A toothed belt runs on the outside of a scrub deck's side plate and needs a cover that keeps fingers, hair and dirty water out; there are two such drives a machine, so 600 a year, and one shape should serve both. From the large pulley's axis the small one is 146 mm away; the large pulley is 75 mm across its flanges, shaft screws reach 35 mm out from the plate, and round the small pulley the motor's M6 screws with 12 mm washers sit on a 60 mm circle and slide 3 mm either way to tension the belt. A fixed frame passes 53 mm from the plate; once the deck is lowered to the floor, the frame's lower edge is 57 mm above the small pulley's axis. The cover comes off whenever a belt is changed.

The motor's screws, not the small pulley, set the room at that end: 30 + 6 + 3 = 39 mm from the axis. The large pulley needs 37.5 mm. A hollow of 42 mm radius round both axes clears each by about 3 mm and has plain straight sides.

I form it over a male tool from 4 mm ABS, which gives a closed shell without seams for water to enter. The tool's surface is 2.1 times its footprint, so the sheet thins to about the 2 mm drawn; a 2 mm sheet would leave walls of only about 1 mm. The walls lean 3 degrees so that it leaves the tool, and the top edges are rounded. Outside it is 40 mm high: 3 mm over the shaft screws and 13 mm short of the frame. The top thins least, but even at 4 mm it stays 11 mm short. That is too little to draw the guard off over the shaft screws, so the deck is lowered first: the flange reaches 49 mm above the small pulley's axis and then lies 8 mm below the frame's edge.

A narrow flange bears on the side plate. It widens into two ears for M5 screws at diagonally opposite corners, 55 mm off the centre line. Two screws hold so light a shell and are quickly undone. The same part, turned round, fits the other side.

CAD program (FreeCAD, mm):

```python
"""Belt guard."""

import math
import FreeCAD as App
import Part
from FreeCAD import Vector

CLEAR = {3: 3.4, 4: 4.5, 5: 5.5, 6: 6.6, 8: 9, 10: 11}  # ISO 273 clearance holes
BELT_CENTRES = 146
GUARD_R = 44
GUARD_H = 40
GUARD_T = 2
GUARD_SCREWS = ((20, 55), (BELT_CENTRES, -55))


def contour(*corners):
    """A face through corners (x, y) or (x, y, radius)."""
    points, ends, edges = [Vector(c[0], c[1], 0) for c in corners], [], []
    for k, (corner, p) in enumerate(zip(corners, points)):
        back = (points[k - 1] - p).normalize()
        on = (points[(k + 1) % len(points)] - p).normalize()
        r, half = corner[2] if len(corner) > 2 else 0, back.getAngle(on) / 2
        reach = r / math.tan(half)
        middle = p + (back + on).normalize() * (r / math.sin(half) - r) if r else None
        ends.append((p + back * reach, middle, p + on * reach))
    for (start, middle, end), following in zip(ends, ends[1:] + ends[:1]):
        if middle is not None:
            edges.append(Part.Arc(start, middle, end).toShape())
        if (following[0] - end).Length > 1e-6:
            edges.append(Part.LineSegment(end, following[0]).toShape())
    return Part.Face(Part.Wire(edges))


def guard_body(grow):
    """The hollow of a formed guard round both pulleys, standing on z = grow."""
    taper = math.radians(3)
    r = GUARD_R - GUARD_T + grow
    top = grow + GUARD_H - GUARD_T
    round_r = 3 + grow

    # Half section across the belt, with the rounded top edge drawn in
    cy = r - (top - round_r - grow) * math.tan(taper) - round_r / math.cos(taper)
    cz = top - round_r
    start, middle, end = [
        Vector(0, cy + round_r * math.cos(a), cz + round_r * math.sin(a))
        for a in (taper, (taper + math.pi / 2) / 2, math.pi / 2)
    ]
    foot, side = Vector(0, 0, grow), Vector(0, r, grow)
    peak = Vector(0, 0, top)
    section = Part.Face(Part.Wire([
        Part.LineSegment(foot, side).toShape(),
        Part.LineSegment(side, start).toShape(),
        Part.Arc(start, middle, end).toShape(),
        Part.LineSegment(end, peak).toShape(),
        Part.LineSegment(peak, foot).toShape(),
    ]))

    # One round end and one long side, then the same turned half a turn
    pieces = [
        section.revolve(Vector(0, 0, 0), Vector(0, 0, 1), 180),
        section.extrude(Vector(BELT_CENTRES, 0, 0)),
    ]
    centre = Vector(BELT_CENTRES / 2, 0, 0)
    pieces += [s.rotated(centre, Vector(0, 0, 1), 180) for s in pieces]
    return pieces[0].multiFuse(pieces[1:]).removeSplitter()


def guard_outline():
    r, (a, wide), (b, _) = GUARD_R + 5, *GUARD_SCREWS
    return contour((-r, -r, r - 1), (b - 26, -r, 10), (b - 10, -wide - 9, 8), (b + 10, -wide - 9, 8), (b + r, -24, 40), (b + r, r, r - 1), (a + 26, r, 10),
                   (a + 10, wide + 9, 8), (a - 10, wide + 9, 8), (-r, 36, 20))


def make_belt_guard():
    flange = guard_outline().extrude(Vector(0, 0, GUARD_T))
    guard = flange.fuse(guard_body(GUARD_T)).removeSplitter()
    guard = guard.cut(guard_body(0))
    for x, y in GUARD_SCREWS:
        guard = guard.cut(Part.makeCylinder(CLEAR[5] / 2, GUARD_T, Vector(x, y, 0)))
    return guard.removeSplitter()


result = make_belt_guard()
Part.show(result)
```
